The shoe holds the steel strips that touch the sheet under a magnetic gripper. It must not carry flux from one strip to the next, nor touch the sheet. Z = 0 is the sheet's face.

- Seven strips at 7.7 pitch, each 3.8 x 45.9, with a head of 5.2 x 46.9 from Z = 2.9 to 3.6. Pins of 1.5 x 5 enter their ends from outside at Z = 1.75.
- The frame's two skirts, 51.5 x 47.1 overall with 2.25 corner radius, come down onto the heads. A magnet platter, 50.3 x 41, moves between them.
- The frame's underside is at Z = 17, outline 61.9 x 51.9. Its four M2.5 screws at (±28.7, ±10) reach down to Z = 13.2.
- A cover closes round the shoe from Z = 11 to 12.5, with a window of 54.4 x 50.4.

A sheet torn off pulls with 1330 N. Yearly need: 600.

Aluminium 6061-T6 is non-magnetic, so the field goes through the sheet instead of round it. I mill the shoe from both sides: nose and strip seats from the face, cavity and threads from the back.

The floor runs from Z = 0.3 to 2.9. The strips rest on it by their heads and stand 0.3 mm proud, so only steel meets the sheet. Their seats are 3.9 x 46 mm, with a small lead-in on the inside, where the strips enter.

The 51.6 x 47.2 cavity centres on the frame's skirts and leaves walls of 1.2 and 1.4 mm in a 54 x 50 nose. At 1330 N those walls, about 264 mm² together, see some 5 MPa.

At the top a flange, 4.4 mm thick, spreads to the frame's outline and takes the four screws. Each has 3.5 mm of thread in the flange and carries 333 N. The flange starts at Z = 12.6, just above the cover's lip. Pin holes are 1.55 mm.

The model, in build123d:

```python
"""Pole shoe. Z = 0 here is its underside, 0.3 mm above the sheet's face."""

import math
from build123d import *

COLLAR_Z = 11
EDGE_BREAK = 0.2
LEAD_IN = 0.3  # chamfer at the mouths of holes and on pilots
PLAY = 0.1  # across a pilot or a bonded seat
POLES, POLE_PITCH = 7, 7.7
NOSE_W, NOSE_D, NOSE_CHAMFER = 54, 50, 1
STRIP_T, STRIP_L, STRIP_PROUD = 3.8, 45.9, 0.3
STRIP_R = 0.8  # the corner that a 1.5 cutter leaves in the strips' seats
PIN_Z = 1.75
FLOOR_Z = 2.9
CAVITY_W, CAVITY_D, CAVITY_R = 51.6, 47.2, 2.25
SEAT_LEAD_L = 41  # between the centres of the lead-in's round ends, along each seat
PIN_L = 5
PIN_HOLE_D = 1.55
LIP_T, FRAME_Z = 1.5, 17
SLEEVE_W, SLEEVE_D, SLEEVE_R = 62, 52, 3.5
NOSE_H, SHOE_H = COLLAR_Z + LIP_T + PLAY - STRIP_PROUD, FRAME_Z - STRIP_PROUD
SMALL_D = 2.5
SHOE_SCREW_X = 28.7
SHOE_SCREW_Y = 10
SHOE_SCREW_AT = [(a * SHOE_SCREW_X, b * SHOE_SCREW_Y) for a in (1, -1) for b in (1, -1)]
DOWN = (Align.CENTER, Align.CENTER, Align.MAX)


def side_faces(y, z):
    """The two side faces, half a turn apart."""
    return [Plane(origin=(0, s * y, z), x_dir=(s, 0, 0), z_dir=(0, s, 0)) for s in (1, -1)]


def bore(d, depth, mouth=None, angle=90):
    """A hole down from the current places, with a chamfered mouth of that diameter."""
    Cylinder(d / 2, depth, align=DOWN, mode=Mode.SUBTRACT)
    if mouth:
        Cone(d / 2, mouth / 2, (mouth - d) / 2 / math.tan(math.radians(angle / 2)), align=DOWN, mode=Mode.SUBTRACT)


def rim(part, end):
    """The outer edges of the lowest (0) or highest (-1) face."""
    return part.faces().sort_by(Axis.Z)[end].outer_wire().edges()


def nose_section(gap=0):
    with BuildSketch() as section:
        Rectangle(NOSE_W + 2 * gap, NOSE_D + 2 * gap)
        chamfer(section.vertices(), NOSE_CHAMFER)
    return section.sketch


floor = Plane.XY.offset(FLOOR_Z - STRIP_PROUD)
with BuildPart() as shoe:
    extrude(nose_section(), NOSE_H)
    chamfer(rim(shoe, 0), EDGE_BREAK)
    # Flange, cavity and threads
    with BuildSketch(Plane.XY.offset(NOSE_H)):
        RectangleRounded(SLEEVE_W - PLAY, SLEEVE_D - PLAY, SLEEVE_R)
    extrude(amount=SHOE_H - NOSE_H)
    with BuildSketch(floor):
        RectangleRounded(CAVITY_W, CAVITY_D, CAVITY_R)
    extrude(amount=SHOE_H, mode=Mode.SUBTRACT)
    chamfer(shoe.faces().sort_by(Axis.Z)[-1].inner_wires()[0].edges(), LEAD_IN)
    with Locations(Plane.XY.offset(SHOE_H)), Locations(*SHOE_SCREW_AT):
        bore(SMALL_D, SHOE_H - NOSE_H, SMALL_D + 2 * LEAD_IN)
    # The strips' seats, each with a lead-in on the inside
    with BuildSketch(), GridLocations(POLE_PITCH, 0, POLES, 1):
        RectangleRounded(STRIP_T + PLAY, STRIP_L + PLAY, STRIP_R)
    extrude(amount=FLOOR_Z, mode=Mode.SUBTRACT)
    with BuildSketch(floor), GridLocations(POLE_PITCH, 0, POLES, 1):
        SlotCenterToCenter(SEAT_LEAD_L, STRIP_T + PLAY + 2 * LEAD_IN, rotation=90)
    extrude(amount=-2 * LEAD_IN, taper=45, mode=Mode.SUBTRACT)
    with Locations(*side_faces(NOSE_D / 2, PIN_Z - STRIP_PROUD)), GridLocations(POLE_PITCH, 0, POLES, 1):
        bore(PIN_HOLE_D, PIN_L)

result = shoe.part
```
